Design the conducting cage of a four-pole, 2.2 kW induction rotor. At full load it may lose 150 W.

Its core is a stack of steel sheets, Ø97.4 x 105, with 28 closed slots skewed by 10° end to end. Each slot runs from radius 31.5 to 48.1 and widens from 2.7 to 5.3, with rounded corners. The shaft beside the core is Ø38.1 at most.

The finished rotor is slid through a Ø98 stator bore. Behind the core, a fixed boss of radius 40 begins 16 mm from the core's end; outside that radius there is 35 mm of room. In front there is 70 mm.

The rotor needs places for balancing weights at both ends. It turns at 1,430 rpm in a closed housing. Yearly need: 4,000.

Closed, skewed slots can't take loose bars, so the cage is poured into the hot core in a gravity die. A356 casts well but conducts at only 39% of copper, so the sections have to be generous.

The slots give bars of about 63 mm². With 28 bars and four poles, a ring carries 1 / (2 sin 12.9°) = 2.25 times a bar's current. I make the rings 12 long, from radius 25.5 to 48.3, about 270 mm². That is 4.3 times a bar, so the rings run at a lower current density. I estimate 110 W in all.

Radius 48.3 lies just inside the core's 48.7, so the rings pass the stator bore. Both rings are drafted. Each has eight pegs, 6 high, which take balancing washers and stir the air. At radius 44 they pass outside the rear boss. A small flat on the front ring is where the gate is cut off.

The part in CadQuery (millimetres):

```python
"""Rotor cage."""

import cadquery as cq

CORE_L = 105
SLOTS = 36
BARS = 28
END_RING_L = 12
END_RING_IN = 25.5
END_RING_R = 48.3
SKEW, PEGS, PEG_R, GATE_PAD = 360 / SLOTS, 8, 44, 9.5


def rotor_bars():
    """Skewed by one stator slot."""
    section = (
        cq.Sketch()
        .polygon([(31.5, -1.35), (48.1, -2.65), (48.1, 2.65), (31.5, 1.35), (31.5, -1.35)])
        .vertices("<X")
        .fillet(1.2)
        .reset()
        .vertices(">X")
        .fillet(2.2)
        .reset()
    )
    bar = cq.Workplane("XY").placeSketch(section).twistExtrude(CORE_L, SKEW).val()
    return cq.Workplane("XY").newObject(
        [bar.rotate(cq.Vector(0, 0, 0), cq.Vector(0, 0, 1), 360 * k / BARS) for k in range(BARS)]
    )


def end_ring():
    """With pegs, which stir the air and take the balancing washers."""
    ring = (
        cq.Workplane("XZ")
        .polyline([
            (END_RING_IN, 0),
            (END_RING_R, 0),
            (END_RING_R - 0.3, END_RING_L),
            (END_RING_IN + 0.6, END_RING_L),
        ])
        .close()
        .revolve(360, (0, 0, 0), (0, 1, 0))
        .faces(">Z")
        .edges()
        .fillet(1)
    )
    pegs = (
        cq.Workplane("XY", origin=(0, 0, END_RING_L))
        .polarArray(PEG_R, 180 / PEGS, 360, PEGS)
        .eachpoint(cq.Solid.makeCone(2.2, 1.9, 6))
    )
    return ring.union(pegs)


bars, ring = rotor_bars(), end_ring()

# where the gate is cut off
gate = cq.Workplane("XY", origin=(END_RING_R - 2, 0, -GATE_PAD)).box(
    2, GATE_PAD, GATE_PAD, centered=(False, True, False)
)

result = (
    ring.rotate((0, 0, 0), (1, 0, 0), 180)
    .union(bars)
    .union(ring.translate((0, 0, CORE_L)))
    .union(gate)
)
```
